Design the holder that stands a joint drive on a flat frame face, at a humanoid robot's waist and at both shoulders.

- Datum: the drive's output face, with depths counted down from it.
- Drive: 88 mm across, 60 mm long. Its mounting face is at 8 mm, with a 70 mm pilot and eight M4 threads on an 80 mm circle. It goes in from below.
- Frame face: at 61 mm depth, with M4 threads at (±23, ±48.5) mm from the axis.
- The drive's plugs leave near its rear end, toward +y.
- Whatever is bolted to the output turns directly at the datum.
- Covers close to a 97 mm round opening from 18 mm above the frame face.
- Loads: 80 N m about the axis, and 400 N m of tilt, the most that the waist's own two tilt drives put on it, at 200 N m each.
- 120 a year, indoors.

The drive hangs from its front face while the frame lies behind it, so the part is a cup with a bored floor at the front. I mill it from 7075 and anodise it.

The outside is 96 mm, which passes the 97 mm opening. An 89.5 mm bore clears the drive and leaves a 3.25 mm wall. The front plate is 7 mm thick and ends 1 mm below the output face. Its eight screw heads sink into 4.2 mm counterbores, so nothing touches the turning part.

Four lugs, 10 mm thick and 13 mm wide, reach out to the frame's threads and stay below the covers. At 53.7 mm radius, 80 N m puts 80 / (4 × 0.0537) = 372 N of shear on each. In the worse direction the lugs are 46 mm apart, and the 400 N m tilt adds 400 / (2 × 0.046) = 4.35 kN of pull on two of them. The screw stands 7.3 mm outside the middle of the thin wall and 6.5 mm from the lug's tip, so the lug pries and the screw takes 4.35 × (7.3 + 6.5) / 6.5 = 9.2 kN. An M4 of class 12.9 has a proof load of only 8.5 kN, so the lugs have 5.5 mm holes for M5 × 16 screws of class 12.9, good for 13.8 kN. I ask the designers of the frame, at the waist and at the shoulders, for M5 threads in place of M4, at the same points and 7 mm deep; the screws reach 6 mm into them. Beside the hole the lug sees about 250 MPa, and 7075 yields near 500; a lug 6 mm thick and 11 mm wide, with an M4, would see about 800. The heads end 15 mm above the frame face, still below the covers. Corners where the lugs meet the cup have a 3.5 mm radius for the cutter.

A notch 31 mm wide and 14 mm high in the rear edge lets the cables out.

CAD program (CadQuery, mm):

```python
"""Drive cup."""

import math
import cadquery as cq

CLEARANCE = {2: 2.4, 2.5: 2.9, 3: 3.4, 4: 4.5, 5: 5.5, 6: 6.6, 8: 9}  # ISO 273
COUNTERBORE = {2: 4.4, 2.5: 5.2, 3: 6.2, 4: 7.6, 5: 9.5}


class Drive:
    """A joint drive. Its output face lies on z = 0 and looks up; depths count down from there; its sockets look along +y."""

    def __init__(self, d, face, pilot, mount_circle, mount_screw, mount_count, mount_grip):
        self.d = d
        self.face = face  # depth of the housing's mounting face
        self.pilot = pilot
        self.mount_circle = mount_circle
        self.mount_screw = mount_screw
        self.mount_count = mount_count
        self.mount_grip = mount_grip


MEDIUM = Drive(d=88, face=8, pilot=70, mount_circle=80, mount_screw=4, mount_count=8, mount_grip=2.8)
DRIVE_ROOM = 1.5  # on the diameter, round a housing

CUP_D, CUP_DEPTH, CUP_LUG, CUP_NOTCH = 96, 61, 10, 14
CUP_LUGS = [(u * 23, v * 48.5) for u in (1, -1) for v in (1, -1)]


def level(z):
    return cq.Workplane("XY", origin=(0, 0, z))


# Flange with lugs, and a cutter's radius in the corners where they meet
flange = level(-CUP_DEPTH).circle(CUP_D / 2).extrude(CUP_LUG)
for u, v in CUP_LUGS:
    lug = (
        level(-CUP_DEPTH)
        .center(u * 0.9, v * 0.9)
        .slot2D(0.2 * math.hypot(u, v) + 13, 13, math.degrees(math.atan2(v, u)))
        .extrude(CUP_LUG)
    )
    flange = flange.union(lug)
flange = (
    flange.edges("|Z")
    .filter(lambda e: abs(e.Center().y) > 30 and math.hypot(e.Center().x, e.Center().y) < CUP_D / 2 + 1)
    .fillet(3.5)
)

housing_room = level(-CUP_DEPTH).circle((MEDIUM.d + DRIVE_ROOM) / 2).extrude(CUP_DEPTH - MEDIUM.face)
notch = level(-CUP_DEPTH).center(0, 50).rect(31, 40).extrude(CUP_NOTCH)
pilot_bore = level(-MEDIUM.face).circle(MEDIUM.pilot / 2).extrude(MEDIUM.face - 1)

cup = (
    level(-CUP_DEPTH)
    .circle(CUP_D / 2)
    .extrude(CUP_DEPTH - 1)
    .union(flange)
    .cut(housing_room)
    .cut(notch)
    .cut(pilot_bore)
)

# Counterbored holes for the drive's housing
cup = (
    cup.copyWorkplane(level(-1))
    .polarArray(MEDIUM.mount_circle / 2, 180 / MEDIUM.mount_count, 360, MEDIUM.mount_count)
    .cboreHole(
        CLEARANCE[MEDIUM.mount_screw],
        COUNTERBORE[MEDIUM.mount_screw],
        MEDIUM.face - MEDIUM.mount_grip - 1,
    )
)

cup = cup.copyWorkplane(level(CUP_LUG - CUP_DEPTH)).pushPoints(CUP_LUGS).hole(CLEARANCE[5])

result = cup
```
